In a portable roughness tester a 10 g gearmotor, rated 8 N mm, turns the feed screw through a coupling that accepts 0.7 mm of offset and 3° of angle; this part holds the motor with its axis 7 mm above the deck of the base. The motor's front face is 12 mm wide and 10 mm high, with a central boss 4 mm across and 0.7 mm long and two M1.6 threads 3 mm deep, 4.5 mm to either side of the axis. A channel under the deck leaves it only 2.5 mm thick 9 mm beside the axis, so the deck's two M2 threads, 3.8 mm deep, sit 16 mm to that side, 7 and 12 mm behind the motor's face; a circuit board stands 19 mm to the same side, the coupling starts 6.3 mm ahead of the face, some oil mist gets in, and 1,500 are needed a year.

The load is slight: 8 N mm on screws 9 mm apart is 0.9 N each. An angle of 1 mm sheet is enough, laser-cut and bent once. Stainless steel 304 needs no plating against the oil mist.

The upright is 14 mm wide and 13 mm high, so it backs the whole motor face. Its 4.2 mm hole centres the boss, which is shorter than the sheet is thick and does not stick out towards the coupling. The bend has a 1 mm inside radius and ends 2 mm above the deck, level with the gearbox's underside, so the motor sits flat against the upright.

The foot runs back under the motor with 1 mm of air. Screws there would be out of reach, so a tab 11 mm wide reaches 18.5 mm sideways, across the thin deck to the threads. Its 2.4 mm holes let the bracket shift 0.2 mm each way, well within the 0.7 mm that the coupling accepts. But they are only 5 mm apart, so they also let it turn by 0.4 / 5 = 0.08 rad, or 4.6°, more than the coupling's 3°. The motor must therefore be lined up with the feed screw, by a straightedge along both hubs of the coupling, before the two screws are tightened.

The model, in build123d:

```python
"""Motor bracket.

The origin lies on the deck, under the motor's axis and 1 mm ahead of the motor's face; +y points to the deck's threads.
DECK_Z, AXIS_Z and SCREW_Y are places in the whole tester.
"""

from build123d import *

DECK_Z = 14
AXIS_Z = 21
SCREW_Y = -9
BORE_Z = AXIS_Z - DECK_Z
MOTOR_PITCH = 9
ANGLE_T, ANGLE_R, ANGLE_W, ANGLE_H, ANGLE_FOOT, ANGLE_TAB = 1, 1, 14, 13, 16, (11, 18.5)
ANGLE_SCREWS = [(x, 7 - SCREW_Y) for x in (-13, -8)]
MOTOR_HOLES = [(-MOTOR_PITCH / 2, 1.9), (0, 4.2), (MOTOR_PITCH / 2, 1.9)]  # the middle one centres the motor's boss
DOWN = (Align.CENTER, Align.CENTER, Align.MAX)


def facing(way, at):
    """The plane of a face that looks along a way, such as "-X"."""
    axis = Vector([way[1] == name for name in "XYZ"])
    return Plane(axis * at, z_dir=axis if way[0] == "+" else -axis)


def holes(way, points, d, depth):
    """Sinks holes into the face that looks along a way."""
    with Locations([Pos(point) * facing(way, 0).location for point in points]):
        Cylinder(d / 2, depth, align=DOWN, mode=Mode.SUBTRACT)


def bent(t, r, foot, height, width):
    """An angle of strip: its foot runs to -x on z = 0, the back of its upright lies on x = 0."""
    with BuildSketch(Plane.XZ) as side:
        Polygon((-foot, 0), (0, 0), (0, height), (-t, height), (-t, t), (-foot, t), align=None)
        fillet(side.vertices().sort_by_distance((-t, t))[0], r)
        fillet(side.vertices().sort_by_distance((0, 0))[0], r + t)
    extrude(side.sketch, width / 2, both=True)


with BuildPart() as bracket:
    bent(ANGLE_T, ANGLE_R, ANGLE_FOOT, ANGLE_H, ANGLE_W)
    with Locations((-ANGLE_FOOT, 0, 0)):
        Box(*ANGLE_TAB, ANGLE_T, align=Align.MIN)
    holes("-Z", [(x, y, 0) for x, y in ANGLE_SCREWS], 2.4, ANGLE_T)
    for y, d in MOTOR_HOLES:
        holes("+X", [(0, y, BORE_Z)], d, ANGLE_T)

result = bracket.part
```
